Two hinges at the root of a motion-capture glove's thumb stand square to each other, and this piece, of which 200 a year are needed, joins them. Take the first axis as z, with z = 0 on the fixed housing's outer face, whose corners on the swept side reach 6.1 mm: the piece is keyed there to a 4.38 x 2.98 mm pivot end with its shoulder at z = 0.23, clamped by a 7 mm cap at z = 1.53, and swings 70 degrees, from -68 to 2 degrees about z, against a curved peg 1.3 mm wide and 1.5 mm high at radius 5.3, whose round ends are centred 15 degrees either side of minus x. The second axis runs along y through x = 14, z = -3.4, with its bearing face at y = -2.5, a 6.04 mm press-in bush, an 8.2 mm sensor board, a stop peg like the first one's, and a flex coil under a 13.4 mm cover on the plus-y side; a 10 N knock on the thumb's tip, up to 100 mm beyond that axis, must not bend it, and it is worn next to sweaty skin.

A knock of 10 N at 100 mm puts about 1 N m into a very small piece, so I choose 7075-T6, milled from bar on four sides and anodised.

The eye is 3 mm thick and 11 mm across. The cap sits in a 7.3 mm recess that leaves 1.3 mm under it, so the thickness stays round the pivot while the cap is sunk. The stop groove is cut 1.5 mm deep from below and doesn't go through.

From the eye, a neck of 3.6 x 3 mm leads to the second housing. About 107 mm from the thumb's tip, it sees 1,070/5.4 = 198 MPa in bending. A deeper leg starts at x = 6.6, clear of the fixed housing's corners and before the coil's 16 mm room thins the arm to 1.8 mm. That thinned wall is the weak spot and needs a load test.

The second stop peg reaches 5.95 mm from its axis, past the housing's 5 mm edge, so a small nose carries it.

The part in build123d (millimetres):

```python
"""Swing link."""

import math
from collections import namedtuple
from functools import cache
from build123d import *

HOUSING, HOUSING_R, NOSE = 10, 2.3, 1.2
DRUM_D, DRUM_H, POCKET_D, ROOM_D = 9.9, 1.8, 8.3, 7.6
SHORT_WEB = 0.8
BUSH_D = 6
HEAD_T = 0.5
COLLAR_T = 0.3
END_PLAY = 0.03
WASHER_T = 0.2
KEY_W = 3
KEY_L = 4.4
MAGNET_SUNK = 0.1
AIR_GAP = 0.5
CHIP_T = 0.9
BOARD_T = 0.6
BEDDING = 0.1
EYE_R, EYE_T, EYE_SINK = 5.5, 1.4, 0.1
PEG_W, PEG_H, PEG_AT, PEG_SPAN, GROOVE_W = 1.3, 1.5, 5.3, 30, 1.5
LEAD_IN = 0.2
CAP_SEAT = 7.3
SIDE_PLAY = WASHER_T + END_PLAY
EYE_TOP = SIDE_PLAY + EYE_T
EYE_SEAT, GROOVE_TOP = EYE_TOP - EYE_SINK, EYE_TOP + 0.1
NOTCH_W, NOTCH_SUNK, NOTCH_REACH = 3, 0.2, 5.6
BAR_NOTCH = 180
COIL_ROOM_D = 16
ROOT_FORWARD = 14
ROOT_GUSSET = 3
ROOT_T = 3
LEG_BACK, LEG_FRONT, SHORT_LEG_BACK = 3, 2, 7.4  # a short leg begins before the coil's room thins its arm
Root = namedtuple("Root", "reach down notch")
SWING_ROOT = Root(2.5, 3.4, BAR_NOTCH)
THUMB_SWING = (-68, 2)
BOTTOM = (Align.CENTER, Align.CENTER, Align.MIN)
TOP = (Align.CENTER, Align.CENTER, Align.MAX)


def head_depth(web):
    return web + COLLAR_T + HEAD_T


def ledge_depth(web):
    return head_depth(web) - MAGNET_SUNK + AIR_GAP + CHIP_T


def housing_depth(web):
    return ledge_depth(web) + BOARD_T + BEDDING


def plate_depth(web):
    """The housing's thickness round its drum."""
    return housing_depth(web) - DRUM_H


def side_axis(root, side):
    """The hinge that a root link carries, square to its own."""
    return Location(Plane((ROOT_FORWARD, -side * root.reach, -root.down), x_dir=(1, 0, 0), z_dir=(0, -side, 0)))


@cache
def hinge_room(web, notch, reach=NOTCH_REACH):
    """What is cut from a housing: the bush's seat, room for the pivot's head, the board's pocket, and the flex's notch, which passes under the coil."""
    with BuildPart() as room:
        Cylinder(BUSH_D / 2, web, align=TOP)
        with Locations((0, 0, -web)):
            Cone(BUSH_D / 2 + LEAD_IN, BUSH_D / 2, LEAD_IN, align=BOTTOM)
            Cylinder(ROOM_D / 2, ledge_depth(web) - web, align=TOP)
        with Locations((0, 0, -ledge_depth(web))):
            Cylinder(POCKET_D / 2, BOARD_T + BEDDING, align=TOP)
        with BuildSketch(Plane.XY.offset(NOTCH_SUNK - plate_depth(web))):
            with Locations(Rot(0, 0, notch) * Pos(reach / 2, 0)):
                SlotCenterToCenter(reach, NOTCH_W)
        extrude(amount=-NOTCH_SUNK - DRUM_H)
    return room.part


@cache
def housing(web, nose=False):
    """A housing's block and drum, with the curved stop peg behind its axis. Where no bar runs under the peg, a nose carries it."""
    with BuildPart() as block:
        with BuildSketch():
            RectangleRounded(HOUSING, HOUSING, HOUSING_R)
            if nose:
                RectangleRounded(HOUSING / 2 + NOSE, HOUSING - 2 * HOUSING_R, NOSE / 2, align=(Align.MAX, Align.CENTER))
        extrude(amount=-plate_depth(web))
        Cylinder(DRUM_D / 2, housing_depth(web), align=TOP)
        with BuildSketch():
            with BuildLine(mode=Mode.PRIVATE) as run:
                CenterArc((0, 0), PEG_AT, 180 - PEG_SPAN / 2, PEG_SPAN)
            SlotArc(run.edge(), PEG_W)
        extrude(amount=PEG_H, dir=(0, 0, 1))
    return block.part


def stop_arc(turns, way):
    """The angles between which the peg's round ends run in an eye's rim."""
    past = PEG_SPAN / 2 - math.degrees((GROOVE_W - PEG_W) / 2 / PEG_AT)
    first, last = sorted(180 - way * turn for turn in turns)
    return first - past, last + past


def finish_eye(turns, way):
    """Gives the eye of the link in hand its oblong hole, the seat of its cap, and the groove whose ends stop the hinge."""
    first, last = stop_arc(turns, way)
    with BuildSketch() as groove:
        with BuildLine(mode=Mode.PRIVATE) as run:
            CenterArc((0, 0), PEG_AT, first, last - first)
        SlotArc(run.edge(), GROOVE_W)
    extrude(groove.sketch, amount=GROOVE_TOP, dir=(0, 0, 1), mode=Mode.SUBTRACT)
    with BuildSketch() as key:
        SlotOverall(KEY_L, KEY_W, rotation=90)
    extrude(key.sketch, amount=EYE_TOP, mode=Mode.SUBTRACT)
    with BuildSketch(Plane.XY.offset(SIDE_PLAY)) as mouth:
        SlotOverall(KEY_L + 2 * LEAD_IN, KEY_W + 2 * LEAD_IN, rotation=90)
    extrude(mouth.sketch, amount=2 * LEAD_IN, taper=45, mode=Mode.SUBTRACT)
    with Locations((0, 0, EYE_SEAT)):
        Cylinder(CAP_SEAT / 2, ROOT_T, align=BOTTOM, mode=Mode.SUBTRACT)


def root_link(outline, root, side, turns, way):
    """A thick flat eye, sunk round its pivot, that carries a housing square to itself on a leg."""
    block, room = housing(SHORT_WEB, nose=True), hinge_room(SHORT_WEB, root.notch)
    back, front = (LEG_BACK, LEG_FRONT) if root.down > HOUSING else (SHORT_LEG_BACK, 0)
    with BuildPart() as part:
        with BuildSketch(Plane.XY.offset(SIDE_PLAY)):
            Polygon(*[(x, -side * y) for x, y in outline][::-side], align=None)
            Circle(EYE_R)
        extrude(amount=ROOT_T, dir=(0, 0, 1))
        with Locations(side_axis(root, side)):
            with Locations((-back, side * (root.down + SIDE_PLAY + ROOT_T) / 2)):
                Box(back + front, root.down + SIDE_PLAY + ROOT_T, housing_depth(SHORT_WEB), align=(Align.MIN, Align.CENTER, Align.MAX))
            with Locations((0, 0, -plate_depth(SHORT_WEB))):
                Cylinder(COIL_ROOM_D / 2, DRUM_H + ROOT_GUSSET, align=TOP, mode=Mode.SUBTRACT)
            add(block)
            add(room, mode=Mode.SUBTRACT)
        finish_eye(turns, way)
    return part.part


inner = SWING_ROOT.reach - housing_depth(SHORT_WEB)

result = root_link([(0, inner), (ROOT_FORWARD, inner), (ROOT_FORWARD, SWING_ROOT.reach), (0, SWING_ROOT.reach)], SWING_ROOT, 1, THUMB_SWING, 1)
```
